A toy rover's wheel turns in a ring at the end of its leg. This piece is the axle and the wheel's outer face. When the rover is folded, the axle is upright and the rover stands on that face.

Distances run from the outer face, along the axle:

- Leg ring: from 1.8 to 11.4 mm, 15 mm across, ABS. Its two bearing holes are 1.6 mm long: 6.25 mm bore at the outer side, 4.85 mm at the inner.
- Wheel: starts at 11.6 mm. Its bore is 3.8 mm at its narrowest, at 17 mm, and ends in an open face at 24 mm. It must turn with the axle and stay on.
- Load: 12.5 N along the axle when folded, or 12.5 N across it at 20.2 mm when rolling.
- Runs dry, pushed in by hand. 600,000 a year.

Both bearing holes are given, so the axle steps from 6 to 4.6 mm and runs with 0.25 mm play. Acetal runs dry on the ABS ring and is springy enough for a snap. It is injection moulded, parted along the axle, with one slide for the face.

The cap is 15.2 mm across, just over the ring, and gives a broad foot to stand on. A core runs 9.4 mm into the axle from the face, so the thick end does not sink.

Beyond the ring a 3.8 mm peg carries the wheel. Crush ribs 0.25 mm oversize make the two turn together. The last part is slit into two prongs with 0.35 mm barbs, which spring out 0.15 mm past the wheel's end face.

The peg's root is the weakest section: 12.5 N × 8.6 mm = 108 N mm on a 3.7 mm core gives 22 MPa, about a third of acetal's yield.

CAD program (build123d, mm):

```python
"""Hub."""

from math import radians, tan
from build123d import *

wall = 1.6
draft = 0.6
bite, rib_w = 0.25, 0.4  # crush ribs on pegs that are pressed in for good: oversize (more than two mouldings stray by), and width
gap = 0.2  # beside a moving piece, and on the diameter of a hinge pin
barb = 0.35
barb_length = 1.3
barb_rake = 0.1
snap_room = 0.15  # behind the barbs of a split peg that is pushed home
cap_d, cap_t, carrier_top = 15.2, 1.6, 11.4
hub_d, hub_h, axle_d, peg_d, peg_prong, peg_top = 6, 6.4, 4.6, 3.8, 1.2, 24
rim_start = carrier_top + gap
slit_z = 19
CUT, KEEP = Mode.SUBTRACT, Mode.INTERSECT
SIDES = (1, -1)


def across(axis, at):
    """The sketch plane square to an axis: (y, z) across x, (x, z) across y, (x, y) across z."""
    return {"x": Plane.YZ.offset(at), "y": Plane.XZ.offset(-at), "z": Plane.XY.offset(at)}[axis]


def along(axis, sign=1):
    return Vector(*(sign * (name == axis) for name in "xyz"))


def outline(points, radius=0):
    with BuildSketch() as sketch:
        Polygon(*points, align=None)
        if radius:
            fillet(sketch.vertices(), radius)
    return sketch.sketch


def rect(u, v, radius=0):
    return outline([(u[0], v[0]), (u[1], v[0]), (u[1], v[1]), (u[0], v[1])], radius)


def lean(depth):
    """How far a drafted wall leans over that depth."""
    return depth * tan(radians(draft))


def pad(profile, axis, start, *ends, taper=0, edge=0, mode=Mode.ADD):
    """Extrudes a profile from start to each end along an axis; with taper its sides lean in toward the ends, and edge rounds them off."""
    plane = across(axis, start)
    profile = outline(profile) if isinstance(profile, list) else profile
    prisms = []
    for end in ends:
        way = along(axis, 1 if end > start else -1)
        for face in profile.faces():
            prism = Solid.extrude(plane * face, way * abs(end - start))
            walls = [f for f in prism.faces() if abs(f.normal_at().dot(way)) < 0.01]
            prism = prism.draft(walls, Plane(plane.origin, z_dir=way), taper) if taper else prism
            prisms.append(prism.fillet(edge, prism.faces().sort_by(Axis((0, 0, 0), way))[-1].edges()) if edge else prism)
    add(prisms[0].fuse(*prisms[1:]) if mode == KEEP and prisms[1:] else prisms, mode=mode)


def turn(profile, axis, at=(0, 0), mode=Mode.ADD):
    """Revolves (radius, position) points about a line along an axis."""
    origin = across(axis, 0).from_local_coords(at)
    seam = (along("xyz"[("xyz".index(axis) + 1) % 3]) * 2 + along("xyz"[("xyz".index(axis) + 2) % 3])).normalized()
    plane = Plane(origin, x_dir=seam, z_dir=seam.cross(along(axis)))
    revolve(plane * (outline(profile) if isinstance(profile, list) else profile), Axis(origin, along(axis)), mode=mode)


def stub_pin(d, axis, at, start, end):
    """A round pin or boss with a lead-in."""
    back = 0.3 if end > start else -0.3
    turn([(0, start), (d / 2, start), (d / 2, end - back), (d / 2 - 0.3, end), (0, end)], axis, at)


def crush_ribs(d, count=4, at=(0, 0)):
    """A core that is free in a bore d, with narrow ribs that reach beyond it."""
    with BuildSketch() as sketch:
        with Locations(at):
            Circle(d / 2 - 0.05)
            with PolarLocations(d / 2, count):
                Rectangle(1, rib_w)
    return sketch.sketch


def ribbed_pin(d, axis, at, start, end, ribs=4):
    """A peg that is pressed into a bore d once, and never turns. Its ribs bed in, and so take up the tolerance."""
    with BuildPart() as pin:
        stub_pin(d + bite, axis, at, start, end)
        pad(crush_ribs(d, ribs, at), axis, start, end, mode=KEEP)
    add(pin.part)


def split_peg(d, axis, start, seat, pull, prong, preload=0, pilot=0, barb=barb, barb_length=barb_length):
    """A peg for a bore d, slit along the mould's pull into two prongs, each with a barb behind the seat and, with preload, a land that presses on the bore.
    Barb and land are the bore's own circle moved outward, so a prong gives no further than they stand out. With pilot, the prongs swell to fit that bore at their root."""
    way, r, half = (1 if seat > start else -1), d / 2, d / 2 - prong
    flex = next(name for name in "xyz" if name not in (axis, pull))
    local = lambda normal, point: tuple(across(normal, 0).to_local_coords(point))[:2]
    tip = seat + way * barb_length
    with BuildPart() as peg:
        turn([(0, start), (r - 0.05, start), (r - 0.05, seat + way * 0.3), (0, seat + way * 0.3)], axis)
        if pilot:
            turn([(0, start), (pilot / 2 - 0.05, start), (pilot / 2 - 0.05, start + way * 0.6), (r - 0.1, seat - way * wall), (0, seat - way * wall)], axis)
        head = [(0, seat), (r - barb, seat), (r, seat + way * barb_rake), (r, seat + way * 0.35), (r - barb - 0.2, tip), (0, tip)]
        land = [(0, seat - way * 1.3), (r - 0.3, seat - way * 1.3), (r, seat - way * 0.7), (r, seat + way * 0.2), (0, seat + way * 0.2)]
        for s in SIDES:
            turn(head, axis, local(axis, along(flex, s) * barb))
            if preload:
                turn(land, axis, local(axis, along(flex, s) * preload))
        corners = [local(pull, along(flex, s) * half + along(axis) * at) for s, at in zip(SIDES, (start + way * 0.05, tip + way))]
        pad(rect(*map(sorted, zip(*corners)), 0.4), pull, -d, d, mode=CUT)
    add(peg.part)


with BuildPart() as hub:
    r, a = hub_d / 2, axle_d / 2
    cap = [(1.5, 0), (cap_d / 2 - 0.4, 0), (cap_d / 2, 0.4), (cap_d / 2, cap_t), (r, cap_t)]
    axle = [(r, hub_h - 0.9), (r - 0.25, hub_h - 0.35), (a, hub_h), (a, rim_start), (0, rim_start)]
    turn([*cap, *axle, (0, carrier_top - 2), (0.9, carrier_top - 2), (1.1, hub_h - 1.5), (1.3, 0.3)], "z")
    for s in SIDES:  # draft on the back of the cap
        pad([(s * r, cap_t), (s * cap_d, cap_t), (s * cap_d, cap_t - lean(cap_d - r))], "x", -cap_d, cap_d, mode=CUT)
    ribbed_pin(peg_d, "z", (0, 0), rim_start, slit_z)
    split_peg(peg_d, "z", slit_z - 0.1, peg_top + snap_room, "y", peg_prong)
    with BuildSketch(mode=Mode.PRIVATE) as dents:
        with PolarLocations(4.4, 5):
            Trapezoid(3.2, 2.8, 70, rotation=90)
        fillet(dents.vertices(), 0.5)
        with PolarLocations(cap_d / 2, 5, start_angle=36):
            Rectangle(2.4, 1.4)
    pad(dents.sketch, "z", 0, 0.7, mode=CUT)

result = hub.part
```
